Four lifting screws must turn exactly together. One large gear in their middle drives them all, and a camera looks up through its centre. Heights are from the underside of its bearing.

- Driven by a 48-tooth gear, centre distance 238.5 mm; drives four 30-tooth gears at 211.5 mm, 90° apart. All module 3, 20°, case-hardened, with teeth from 0 to 25 mm on the driver and 0 to 27 mm on the four.
- Runs on a ball bearing of 190 mm outside diameter, 20 mm wide, glued in. The bearing's inner ring is fixed to a post.
- Above the bearing a 170 mm circle must stay open.
- Tooth force 2 kN at peak, 40 rpm, short runs.
- Fixed parts begin 17 mm above the teeth, but for a 5 mm camera lead that crosses 9.5 mm above them.
- 50 a year.

Both centre distances give the same answer: 2 x 238.5 / 3 - 48 = 111 teeth, with a tip circle of 339 mm.

The peak force bends a 25 mm wide tooth with 2,000 / (25 x 3) x 2.2, about 59 MPa. It presses the flank against the 48-tooth gear with 190 x 2.5 x √(2,000 / (25 x 144) x 159 / 111), about 420 MPa. Plain C45 endures about 500 MPa there, so at 40 rpm and short runs it holds both without hardening. A ring this large would warp in the furnace, and its bearing seat would then need grinding.

The bearing sits in a 190.02 mm bore, 20 mm deep. Above it the bore steps in to 180 mm. That 5 mm lip locates the gear on the bearing's outer ring, and still clears the 170 mm that must stay open.

Four 9 mm holes on a 260 mm circle bolt the blank to the hobbing table, so the teeth are cut with no clamp in the way. The body stays solid and flat, 25 mm thick.

The part in CadQuery (millimetres):

```python
"""Centre gear. The underside of its bearing, the brief's zero, is at z = 133."""

import math
import cadquery as cq


def polar(radius, angle, centre=(0, 0)):
    return centre[0] + radius * math.cos(math.radians(angle)), centre[1] + radius * math.sin(math.radians(angle))


def circle_of(d, count, first=None, centre=(0, 0)):
    """A bolt circle; it begins half a step from the first axis unless told otherwise."""
    return [polar(d / 2, (180 / count if first is None else first) + 360 * k / count, centre) for k in range(count)]


CLEAR = {3: 3.4, 4: 4.5, 5: 5.5, 6: 6.6, 8: 9, 10: 11, 12: 13.5, 16: 17.5, 20: 22}
BEARINGS = {"6002": (15, 32, 9), "6202": (15, 35, 11), "3202": (15, 35, 16), "61702": (15, 21, 4), "4204": (20, 47, 18), "6005": (25, 47, 12),
            "6006": (30, 55, 13), "3206": (30, 62, 24), "61909": (45, 68, 12), "61830": (150, 190, 20)}
LEAD_IN = 0.5
H7 = 0.02
LIFT_MODULE = 3
CENTRE_TEETH = 111
CENTRE_GEAR_CLAMPS = circle_of(260, 4)
GEAR_Z = (133, 158)
COLUMN_TOP = GEAR_Z[0] + BEARINGS["61830"][2]


def seat(d, mouth, floor):
    """A fitting bore with a lead-in at its mouth."""
    inward = math.copysign(LEAD_IN, floor - mouth)
    profile = [(0, mouth), (d / 2 + LEAD_IN, mouth), (d / 2, mouth + inward), (d / 2, floor), (0, floor)]
    return cq.Workplane("XZ").polyline(profile).close().revolve(360, (0, 0, 0), (0, 1, 0))


def flank(module, teeth):
    """(radius, half angle of the tooth in degrees) at root, pitch and tip: 20 degree involute, backlash 0.05 module."""
    pitch = module * teeth / 2
    base, root = pitch * math.cos(math.radians(20)), pitch - 1.25 * module
    involute = lambda r: math.tan(math.acos(base / r)) - math.acos(base / r)
    half = lambda r: math.degrees((math.pi / 2 - 0.05) / teeth + involute(pitch) - involute(r))
    return [(r, half(r)) for r in (root, pitch, pitch + module)]


def toothed(workplane, module, teeth):
    """Draws the outline of a spur gear; a tooth stands on +x."""
    side, step = flank(module, teeth), 360 / teeth
    for k in range(teeth):
        middle = step * k
        rising, falling = [polar(r, middle - a) for r, a in side], [polar(r, middle + a) for r, a in side]
        crest = polar(side[-1][0], middle)
        workplane = workplane.lineTo(*rising[0]) if k else workplane.moveTo(*rising[0])
        workplane = (
            workplane.threePointArc(rising[1], rising[2])
            .threePointArc(crest, falling[2])
            .threePointArc(falling[1], falling[0])
        )
    return workplane.close()


outside = BEARINGS["61830"][1]
gear = (
    toothed(cq.Workplane("XY", origin=(0, 0, GEAR_Z[0])), LIFT_MODULE, CENTRE_TEETH)
    .moveTo(0, 0)
    .circle((outside - 10) / 2)
    .pushPoints(CENTRE_GEAR_CLAMPS)
    .circle(CLEAR[8] / 2)
    .extrude(GEAR_Z[1] - GEAR_Z[0])
    .cut(seat(outside + H7, GEAR_Z[0], COLUMN_TOP))
)

result = gear
```
